- Frame that carries everything inside a benchtop spin coater; indoors, solvent splashes; 500 a year.
- Datum, mm: x from the centre, y back from the sharp corner of the cover's nose (its 10 mm rounding begins at y 3), z up from the frame's underside.
- Cover: inverted U, 212 wide and 134.5 high inside, lowered on, its rear lip behind y 238.5; side screws at y 37/221, z 8, rear ones at x 0/±65, z 127.
- Panel: 211×138, lower edge at y 9, leaning back 15°; screws ±87 across, 10/130 up its slope. Electronics behind: 189 wide at 23–122 up, 160 at 12–23. Braces: y 48/73, z 10.
- Floor: 4.5 kg drive at x ±57, y 69/199; supply at (−85,112), (−94,189), (−76,189); feet at x ±83, y 34/216.
- Rear, z 102: inlet 27×31 at x −55, outlet 30×24 at x 2, screws 40 apart. Vacuum port: x 72, z 96.8, its M4 screws at x 62, z 88.3 and x 82, z 105.3. Relay board: 54×36 centres about x 0, z 50. Earth: M4 studs welded on inside at x −93, z 116 and x −50, z 73.
- 100 N on the plug; 30 W lost by convection.

Floor, rear wall, sloping front frame and two side flanges are folded from one laser-cut blank of 2 mm DC01 steel, then powder coated. That needs no press tool for 500 a year. The frame carries mains and must be earthed, so the earth studs are welded on before the coat, which is kept off them and off the seats of drive and vacuum port.

At 211 mm wide it leaves 0.5 mm a side inside the cover, for two coats of powder and folding errors. The flanges are 16 mm high, enough for the screws of cover and braces.

A free rear wall would give way under the plug by at least 100 × 100³ / (3 × 210,000 × 141) = 1.1 mm. So it rises to z 133, and the cover's rear screws tie it at z 127.

The front opening is 192 mm wide, which passes the electronics with 1.5 mm a side. It reaches down to 10.5 mm up the slope, but ears stay in the lower corners for the panel's screws.

Press-in M3 nuts in 4.2 mm holes take the cover's screws, because nobody can hold a nut behind the closed cover. Slots of 30 × 3 mm in floor and rear wall let air through.

The model, in CadQuery:

```python
"""Chassis. Floor with the rear wall, the sloping front frame and two side flanges folded up."""

import math
import cadquery as cq

CLEAR = {3: 3.4, 4: 4.5, 5: 5.5}  # clearance holes
CLINCH_HOLE = {3: 4.2, 4: 5.4}
FLAT_SINK = 6.3
FLAT_CLEAR = 3.6
WIDTH, DEPTH, CASE_H = 215, 240, 136
SLOPE = 15
AXIS_Y = 145
COVER_T = 1.5
COVER_BEND = 1.5
LIP_SCREW_AT = [(x, CASE_H - 9) for x in (-65, 0, 65)]
SIDE_SCREW_Y = (37, 221)
SIDE_SCREW_Z = 8
FOOT_H = 18
FOOT_X, FOOT_Y = 83, (34, 216)
FOOT_AT = [(x, y) for x in (-FOOT_X, FOOT_X) for y in FOOT_Y]
CHASSIS_T, CHASSIS_BEND = 2, 2
COVER_PLAY = 0.5  # a side, for two coats of powder and the folds; the cover's sides spring in with 7 N and lie tight
CHASSIS_W = WIDTH - 2 * (COVER_T + COVER_PLAY)
WALL_W, WALL_H = CHASSIS_W, CASE_H - COVER_T - COVER_BEND
REAR_Y = DEPTH - COVER_T
FLANGE_H, FLANGE_FRONT_Y, FLANGE_REAR_Y = 16, 22, 230
FRAME_W, FRAME_LOW_V, FRAME_HIGH_V = 192, 10.5, 123.5  # the opening behind the panel
FRAME_EAR_U, FRAME_EAR_V, FRAME_RELIEF = 82, 16.5, 7
VENT_L, VENT_W, VENT_PITCH = 30, 3, 7
REAR_VENTS, REAR_VENT_AT, REAR_VENT_WEB = 7, (-68, 39), 4  # two columns, away from the vacuum port
FLOOR_VENTS = [(40, 13), (AXIS_Y, 7)]  # y and slots of each row, the second under the motor
STAY_SCREW_Y = (48, 73)
STAY_SCREW_Z = 10
PANEL_H, PANEL_T = 138, 2
PANEL_Y, PANEL_Z = 9, 0.5
PANEL_SCREW_U, PANEL_SCREW_V = 87, (10, 130)
PANEL_SCREW_AT = [(u, v) for u in (-PANEL_SCREW_U, PANEL_SCREW_U) for v in PANEL_SCREW_V]
RELAY_HOLES = (54, 36)
RELAY_AT = (0, 50)
INLET_AT = (-55, 102)
INLET_W = 27
INLET_H = 31
OUTLET_AT = (2, 102)
OUTLET_W = 30
OUTLET_H = 24
SOCKET_SCREWS = 40
SOCKET_PLAY = 0.5
SUPPLY_AT = (-85, 80)
SUPPLY_SCREW_AT = [(0, 32), (-9, 109), (9, 109)]
MANIFOLD_X, PORT_HOLE, HOSE_FALL = 72, 16, 12
MANIFOLD_SCREW_AT = [(-10, -8.5), (10, 8.5)]
EDGE = 0.3  # broken edges inside the drive
BASE_T = 12
BASE_AHEAD = 11
BASE_SCREW_X, BASE_SCREW_Y = 57, 65
BASE_SCREW_AT = [(x, y - BASE_AHEAD) for x in (-BASE_SCREW_X, BASE_SCREW_X) for y in (-BASE_SCREW_Y, BASE_SCREW_Y)]
SUPPORT_H = 62
BASE_SEAT = 1
PLATE_T = 8
CHAMBER_H = 44.6
GALLERY_H = 7
PORT_D = 3
RETAINER_SPIGOT = 1.3
RETAINER_GAP = 0.3
UPPER_BEARING_W = 6
RELIEF_H = 1
SEAL_W = 4
RETAINER_Z = CHAMBER_H + RETAINER_GAP
SHOULDER_Z = RETAINER_Z - RETAINER_SPIGOT
UPPER_BEARING_Z = SHOULDER_Z - UPPER_BEARING_W
RELIEF_Z = UPPER_BEARING_Z - RELIEF_H
UPPER_SEAL_Z = RELIEF_Z - 1 - SEAL_W
LOWER_SEAL_Z = UPPER_SEAL_Z - GALLERY_H
DRAIN_Z = LOWER_SEAL_Z - EDGE + PORT_D / 2  # the drive's vacuum outlet, over its top plate; the port in the rear wall lies HOSE_FALL lower
OUT = cq.Vector(0, -math.cos(math.radians(SLOPE)), math.sin(math.radians(SLOPE)))
FRONT_FACE = cq.Plane((0, PANEL_Y, PANEL_Z), (1, 0, 0), OUT)
REAR_FACE = cq.Plane((0, REAR_Y - CHASSIS_T, 0), (1, 0, 0), (0, -1, 0))  # its inner side
FLOOR_Z = FOOT_H + CHASSIS_T
SUPPORT_Z = FLOOR_Z + BASE_T - BASE_SEAT
PLATE_Z = SUPPORT_Z + SUPPORT_H
JOINT_Z = PLATE_Z + PLATE_T
MANIFOLD_AT = (MANIFOLD_X, JOINT_Z + DRAIN_Z - HOSE_FALL - FOOT_H)
SOCKET_SCREW_AT = [(x + side * SOCKET_SCREWS / 2, z) for x, z in (INLET_AT, OUTLET_AT) for side in (-1, 1)]


def around(centre, points):
    """The points, given from a centre, in the frame of that centre."""
    return [(centre[0] + x, centre[1] + y) for x, y in points]


def corners_of(size):
    return [(x * size[0] / 2, y * size[1] / 2) for x in (-1, 1) for y in (-1, 1)]


def rounded_rect(at, width, height, radius):
    return cq.Sketch().push([at]).rect(width, height).reset().vertices().fillet(radius)


bend = CHASSIS_BEND + CHASSIS_T
side = CHASSIS_W / 2
flat = side - bend
frame = cq.Plane(FRONT_FACE.origin - OUT * PANEL_T, (1, 0, 0), OUT)
top = frame.toWorldCoords((0, PANEL_H, 0))
top_inside = frame.toWorldCoords((0, PANEL_H, -CHASSIS_T))
toe = frame.origin.y - frame.origin.z * math.tan(math.radians(SLOPE))

# the front fold runs from the frame to the floor, equally far from the toe on both
fold_run = bend / math.tan(math.radians(90 - SLOPE) / 2)
fold_v = fold_run - frame.origin.z / math.cos(math.radians(SLOPE))
fold = frame.toWorldCoords((0, fold_v, 0))
fold_inside = frame.toWorldCoords((0, fold_v, -CHASSIS_T))

# floor with the side flanges
flanges = (
    cq.Workplane("XZ", origin=(0, FLANGE_REAR_Y, 0))
    .moveTo(-side, FLANGE_H)
    .lineTo(-side, bend)
    .tangentArcPoint((-flat, 0), relative=False)
    .lineTo(flat, 0)
    .tangentArcPoint((side, bend), relative=False)
    .lineTo(side, FLANGE_H)
    .lineTo(side - CHASSIS_T, FLANGE_H)
    .lineTo(side - CHASSIS_T, bend)
    .tangentArcPoint((flat, CHASSIS_T), relative=False)
    .lineTo(-flat, CHASSIS_T)
    .tangentArcPoint((-side + CHASSIS_T, bend), relative=False)
    .lineTo(-side + CHASSIS_T, FLANGE_H)
    .close()
    .extrude(FLANGE_REAR_Y - FLANGE_FRONT_Y)
)

# floor with the front frame and the rear wall
trough = (
    cq.Workplane("YZ")
    .moveTo(top.y, top.z)
    .lineTo(fold.y, fold.z)
    .tangentArcPoint((toe + fold_run, 0), relative=False)
    .lineTo(REAR_Y - bend, 0)
    .tangentArcPoint((REAR_Y, bend), relative=False)
    .lineTo(REAR_Y, WALL_H)
    .lineTo(REAR_Y - CHASSIS_T, WALL_H)
    .lineTo(REAR_Y - CHASSIS_T, bend)
    .tangentArcPoint((REAR_Y - bend, CHASSIS_T), relative=False)
    .lineTo(toe + fold_run, CHASSIS_T)
    .tangentArcPoint((fold_inside.y, fold_inside.z), relative=False)
    .lineTo(top_inside.y, top_inside.z)
    .close()
    .extrude(flat, both=True)
)
chassis = flanges.union(trough)

# front and rear at full width, above the relief at the folds
for plane, height in ((frame, PANEL_H), (REAR_FACE, WALL_H)):
    wall = (
        cq.Workplane(plane)
        .placeSketch(rounded_rect((0, (FRAME_RELIEF + height) / 2), WALL_W, height - FRAME_RELIEF, COVER_BEND))
        .extrude(-CHASSIS_T)
    )
    chassis = chassis.union(wall)

# opening and screws of the panel
right = [(FRAME_EAR_U, FRAME_LOW_V), (FRAME_EAR_U, FRAME_EAR_V), (FRAME_W / 2, FRAME_EAR_V), (FRAME_W / 2, FRAME_HIGH_V)]
opening = (
    cq.Sketch()
    .polygon(right + [(-u, v) for u, v in reversed(right)] + right[:1])
    .vertices("not <Y")
    .fillet(2)
    .reset()
    .vertices("<Y")
    .fillet(1)
    .reset()
)
chassis = (
    chassis.cut(cq.Workplane(frame).placeSketch(opening).extrude(-CHASSIS_T))
    .copyWorkplane(cq.Workplane(frame))
    .pushPoints(PANEL_SCREW_AT)
    .circle(CLINCH_HOLE[3] / 2)
    .cutBlind(-CHASSIS_T)
)

# rear wall: sockets, relay, manifold and vents
for at, width, height in ((INLET_AT, INLET_W, INLET_H), (OUTLET_AT, OUTLET_W, OUTLET_H)):
    socket = (
        cq.Workplane(REAR_FACE)
        .placeSketch(rounded_rect(at, width + SOCKET_PLAY, height + SOCKET_PLAY, 2))
        .extrude(-CHASSIS_T)
    )
    chassis = chassis.cut(socket)
chassis = (
    chassis.copyWorkplane(cq.Workplane(REAR_FACE))
    .pushPoints(SOCKET_SCREW_AT + LIP_SCREW_AT + around(RELAY_AT, corners_of(RELAY_HOLES)))
    .circle(CLINCH_HOLE[3] / 2)
    .cutBlind(-CHASSIS_T)
    .pushPoints([MANIFOLD_AT])
    .circle(PORT_HOLE / 2)
    .cutBlind(-CHASSIS_T)
    .pushPoints(around(MANIFOLD_AT, MANIFOLD_SCREW_AT))
    .circle(CLEAR[4] / 2)
    .cutBlind(-CHASSIS_T)
    .pushPoints(around(REAR_VENT_AT, [
        (column * (VENT_L + REAR_VENT_WEB) / 2, (row - (REAR_VENTS - 1) / 2) * VENT_PITCH)
        for column in (-1, 1) for row in range(REAR_VENTS)
    ]))
    .slot2D(VENT_L, VENT_W)
    .cutBlind(-CHASSIS_T)
)

# floor: feet, base, supply and vents
chassis = (
    chassis.copyWorkplane(cq.Workplane("XY"))
    .pushPoints(FOOT_AT)
    .circle(CLINCH_HOLE[4] / 2)
    .cutBlind(CHASSIS_T)
    .pushPoints(around((0, AXIS_Y), BASE_SCREW_AT))
    .circle(CLEAR[5] / 2)
    .cutBlind(CHASSIS_T)
    .pushPoints(around(SUPPLY_AT, SUPPLY_SCREW_AT))
    .circle(CLEAR[3] / 2)
    .cutBlind(CHASSIS_T)
)
for y, slots in FLOOR_VENTS:
    chassis = (
        chassis.copyWorkplane(cq.Workplane("XY", origin=(0, y, 0)))
        .rarray(VENT_PITCH, VENT_PITCH, slots, 1)
        .slot2D(VENT_L, VENT_W, 90)
        .cutBlind(CHASSIS_T)
    )

# side flanges: cover screws and countersunk stay screws
side_holes = (
    cq.Workplane("YZ")
    .pushPoints([(y, SIDE_SCREW_Z) for y in SIDE_SCREW_Y])
    .circle(CLINCH_HOLE[3] / 2)
    .extrude(WIDTH / 2, both=True)
)
chassis = chassis.cut(side_holes)
for way in (1, -1):
    outside = cq.Plane((way * CHASSIS_W / 2, 0, STAY_SCREW_Z), (0, 1, 0), (way, 0, 0))
    chassis = (
        chassis.copyWorkplane(cq.Workplane(outside))
        .pushPoints([(y, 0) for y in STAY_SCREW_Y])
        .cskHole(FLAT_CLEAR, FLAT_SINK, 90, depth=CHASSIS_T)
    )

result = chassis
```
